Crews open this lid on top of a drone's nose before every flight to reach the batteries, so it must go on by hand and follow the pod's curve. The pod surface is supplied; x runs aft from the nose, y from the centre plane.

- Opening: half widths 43, 63, 73 and 77 mm at x 84, 170, 270 and 413, set out 0.4 mm all round. Corner radii are 16 mm in front and 45 mm behind; the shallow corners in the sides, at x 170 and 270, are rounded to 300 and 500 mm.
- A fixed lip, 1.4 mm thick, lies 1.4 mm below the pod's outside and reaches 4.5 mm inside that outline.
- An M3 thumb screw at x 381, y −42 pulls the lid down. A pad under the lid takes four 2.2 mm tapping screws on an 18 × 11 mm pattern around it.
- An antenna socket, 6.35 mm across, sits at x 313, y 11.

Suction reaches 24 N at 30 m/s. Rain and sun. We build 200 a year.

A doubly curved lid at 200 a year does not justify a mould, so it is printed in PA12 and painted. The skin is 1.2 mm thick and is cut from the pod's own surface, so it lies flush.

The thumb screw holds the rear. In front, a tongue 14 mm wide and 1.8 mm thick hooks 3.5 mm under the fixed lip, with 0.5 mm of play. The lid therefore goes in nose first and needs one screw. If the tongue takes half the suction, 12 N at 7.5 mm from its step, it sees about 12 MPa, well within sintered nylon.

The holes are 3.4 mm for the thumb screw, four of 2.5 mm for the pad's screws, and 6.6 mm for the antenna socket.

CAD program (FreeCAD, mm):

```python
"""Front hatch. It is worked out in the pod's place, x aft from the nose and z up, and at the end turned 8 degrees nose up about the y axis, so that it lies level."""

import math
import FreeCAD as App
import Part
from FreeCAD import Vector

BOND = 0.1  # filled epoxy between a frame and a skin
CLEAR = {2.2: 2.5, 2.9: 3.2, 3: 3.4, 4: 4.5, 5: 5.5}
DRAFT = 1.5  # on the formed shells
POD_WALL = 1.3  # what is left of 2 mm sheet
FRAME_WALL = POD_WALL + BOND
POD_NOSE = 40
POD_END = 920
THRUST_Z = 248
POD = [
    (0, 36, 211, 283, 2.1, 2.1, 243, 0),
    (85, 57, 190, 314, 2.55, 2.45, 251, 0.12),
    (160, 77, 170, 342, 2.65, 3.05, 269, 0.17),
    (250, 91, 154, 353, 2.55, 3.35, 290, 0.16),
    (330, 96, 149, 347, 2.5, 3.7, 309, 0.16),
    (395, 97, 148, 341, 2.65, 3.45, 320, 0.13),
    (445, 97, 148, 347, 3.6, 2.8, 318, 0.05),
    (500, 97, 148, 346, 3.85, 2.55, 312, 0.02),
    (590, 97, 150, 335, 3.8, 2.55, 308, 0.02),
    (685, 96, 156, 315, 3.15, 2.7, 303, 0.07),
    (770, 78, 171, 303, 3.05, 3.1, 286, 0.17),
    (850, 55, 193, 291, 2.65, 2.9, 269, 0.17),
    (POD_END - 10, 32, 216, 280, 2, 2, THRUST_Z, 0),
    (POD_END + 5, 27, 221, 275, 2, 2, THRUST_Z, 0),
]
HATCH_WALL = 1.2
HATCH_SLOPES = (-8, 9)  # the front and the rear one's fall aft
FRONT_HATCH = [(84, 43, 16), (170, 63, 300), (270, 73, 500), (413, 77, 45)]
HATCH_LOW = 266  # both hatches and their frames lie above this
LIP_WALL = 1.4
CATCH_XY = ((381, -42), (769, 0))
CATCH_SCREWS = (18, 11)
TONGUE_X, TONGUE_W, TONGUE_T = (85, 96, 122), 14, 1.8  # tip, step and root
ANTENNA_XY = (313, 11)
SMA_D = 6.35


def even(rows, count, sizes):
    """Rows at even steps, on curves that pass through the given ones and never overshoot them."""
    steps = [math.hypot(b[0] - a[0], max(abs(b[i] - a[i]) for i in sizes)) for a, b in zip(rows, rows[1:])]
    rates = [[(v - u) / h for u, v in zip(a, b)] for a, b, h in zip(rows, rows[1:], steps)]
    slopes = [rates[0], *([2 * p * q / (p + q) if p * q > 0 else 0 for p, q in zip(a, b)] for a, b in zip(rates, rates[1:])), rates[-1]]
    out = []
    for i in range(count):
        s, k = i * sum(steps) / (count - 1), 0
        while k < len(steps) - 1 and s > steps[k]:
            s, k = s - steps[k], k + 1
        t, h = s / steps[k], steps[k]
        out.append(tuple((1 + 2 * t) * (1 - t) ** 2 * a + t * (1 - t) ** 2 * h * p + t * t * (3 - 2 * t) * b + t * t * (t - 1) * h * q
                         for a, b, p, q in zip(rows[k], rows[k + 1], slopes[k], slopes[k + 1])))
    return out


def between(rows, at):
    """The row at a place between two of the given ones."""
    k = min(max(sum(r[0] <= at for r in rows), 1), len(rows) - 1)
    t = (at - rows[k - 1][0]) / (rows[k][0] - rows[k - 1][0])
    return tuple(a + t * (b - a) for a, b in zip(rows[k - 1], rows[k]))


def oval(x, half, z0, z1, above, below, mid, lean=0.0, crown=0.0):
    """A section across x, of two superellipses that meet at the widest line. lean is the slope of its sides, crown that of its top and bottom."""
    edges = []
    for high, power in ((z1 - mid, above), (z0 - mid, below)):
        turns = [k * math.pi / 400 for k in range(401)]
        unit = [(math.copysign(abs(math.cos(t)) ** (2 / power), math.cos(t)), round(math.sin(t), 9) ** (2 / power)) for t in turns]
        fine = [Vector(x, (half - lean * abs(high) * v) * u, mid + (high - math.copysign(crown * half * abs(u), high)) * v) for u, v in unit]
        run = [0.0]
        for a, b in zip(fine, fine[1:]):
            run.append(run[-1] + (b - a).Length)
        points = [fine[0]]
        for k in range(1, 12):
            s = run[-1] * k / 12
            i = sum(r <= s for r in run) - 1
            points.append(fine[i] + (fine[i + 1] - fine[i]) * ((s - run[i]) / (run[i + 1] - run[i])))
        points.append(fine[-1])
        ways = [Vector(0, -lean, way * math.copysign(1, high)) * (run[-1] / 12) for way in (1, -1)]
        curve = Part.BSplineCurve()
        curve.interpolate(Points=points, InitialTangent=ways[0], FinalTangent=ways[1],
                          Parameters=[float(k) for k in range(13)], Scale=False)
        edges.append(curve.toShape())
    return Part.Wire(edges)


def hull_rows(rows, nose, wall, count):
    """A hull's rows with a domed nose, set in by a wall."""
    dome = [(rows[0][0] + nose * (1 - math.sqrt(1 - f * f)), rows[0][1] * f, *(rows[0][6] + (z - rows[0][6]) * f for z in rows[0][2:4]), *rows[0][4:])
            for f in (0.15, 0.3, 0.45, 0.6, 0.75, 0.88)]
    laid = even(dome + rows[1:], count, (1, 2, 3))
    out = []
    for k, row in enumerate(laid):
        a, b = laid[max(k - 1, 0)], laid[min(k + 1, count - 1)]
        slope = [(b[i] - a[i]) / (b[0] - a[0]) * way for i, way in ((1, 1), (2, -1), (3, 1))]
        lean = min(slope[0], 3) * max(0, 1 - k / 4)
        aft = wall * lean / math.hypot(1, lean)
        step = [wall * math.hypot(1, min(s, 3)) - aft * min(s, 3) for s in slope]
        out.append((row[0] + aft, row[1] - step[0], row[2] + step[1], row[3] - step[2], *row[4:]))
    return out


SLOPE = math.tan(math.radians(DRAFT))


def pod_rows(wall):
    """Under a flat deck the inside is less full, so that the shoulders keep their wall."""
    return [(x, half, z0, z1, above * min(1, 1 - wall / (z1 - mid) + wall / half), below, mid, lean) for x, half, z0, z1, above, below, mid, lean in hull_rows(POD, POD_NOSE, wall, 56)]


def pod_form(wall=0.0):
    return Part.makeLoft([oval(*row, crown=SLOPE) for row in pod_rows(wall)], True, False, False, 8)


def pod_top(x, y, wall):
    _, half, _, z1, above, _, mid, lean = between(pod_rows(wall), x)
    high, v = z1 - mid, 1
    for _ in range(4):
        u = y / (half - lean * high * v)
        v = (1 - u ** above) ** (1 / above)
    return mid + (high - SLOPE * half * u) * v


pod = pod_form()


def on_pod(x, y):
    """A place on top of the pod, with z along the surface's normal."""
    inside = Part.makeLine(Vector(x, y, 0), Vector(x, y, 500)).common(pod)
    point = max((v.Point for v in inside.Vertexes), key=lambda p: p.z)
    top = max(pod.Faces, key=lambda f: f.BoundBox.ZMax)
    normal = top.normalAt(*top.Surface.parameter(point))
    along = Vector(0, 1, 0).cross(normal)
    return App.Placement(point, App.Rotation(along, normal.cross(along), normal, "ZXY"))


def grid(sizes):
    """The four corners of a centred rectangle."""
    return [(i * sizes[0] / 2, j * sizes[1] / 2) for i in (-1, 1) for j in (-1, 1)]


def hatch_plan(corners):
    """A hatch's outline in plan."""
    outline = [(x, -y, radius) for x, y, radius in corners] + list(reversed(corners))
    points = [Vector(x, y, HATCH_LOW) for x, y, _ in outline]
    arcs = []
    for k, (_, _, radius) in enumerate(outline):
        p = points[k]
        u = (points[k - 1] - p).normalize()
        v = (points[(k + 1) % len(points)] - p).normalize()
        half = u.getAngle(v) / 2
        inward = (u + v).normalize()
        reach = radius / math.tan(half)
        arcs.append((p + u * reach, p + inward * (radius / math.sin(half) - radius), p + v * reach))
    edges = []
    for a, b in zip(arcs, arcs[1:] + arcs[:1]):
        edges += [Part.Arc(*a).toShape(), Part.LineSegment(a[2], b[0]).toShape()]
    return Part.Face(Part.Wire(edges))


def drilled(shape, holes):
    return shape.cut([Part.makeCylinder(d / 2, 2 * depth, Vector(0, 0, -depth)).transformed(at.toMatrix()) for at, d, depth in holes])


def hatch(corners):
    return pod.common(hatch_plan(corners).extrude(Vector(0, 0, 100))).cut(pod_form(HATCH_WALL))


def catch_holes(k):
    catch = on_pod(*CATCH_XY[k])
    return [(catch, CLEAR[3], 3), *[(catch * App.Placement(Vector(u, v, 0), App.Rotation()), CLEAR[2.2], 3) for u, v in grid(CATCH_SCREWS)]]


tip, step, root = TONGUE_X
line = lambda wall, x0, x1: [Vector(x, -TONGUE_W / 2, pod_top(x, TONGUE_W / 2, wall)) for x in (x0, (x0 + x1) / 2, x1)]
under_lip = FRAME_WALL + LIP_WALL + 0.5

# the tongue hooks under the frame's lip
profile = line(under_lip + TONGUE_T, tip, root - 8) + line(HATCH_WALL / 2, root, step) + line(under_lip, step, tip)
tongue = Part.Face(Part.makePolygon(profile + profile[:1])).extrude(Vector(0, TONGUE_W, 0))
lid = hatch(FRONT_HATCH).fuse(tongue)

lid = drilled(lid, [*catch_holes(0), (on_pod(*ANTENNA_XY), SMA_D + 0.25, 3)])
result = lid.rotated(Vector(0, 0, 0), Vector(0, 1, 0), -HATCH_SLOPES[0])
Part.show(result)
```
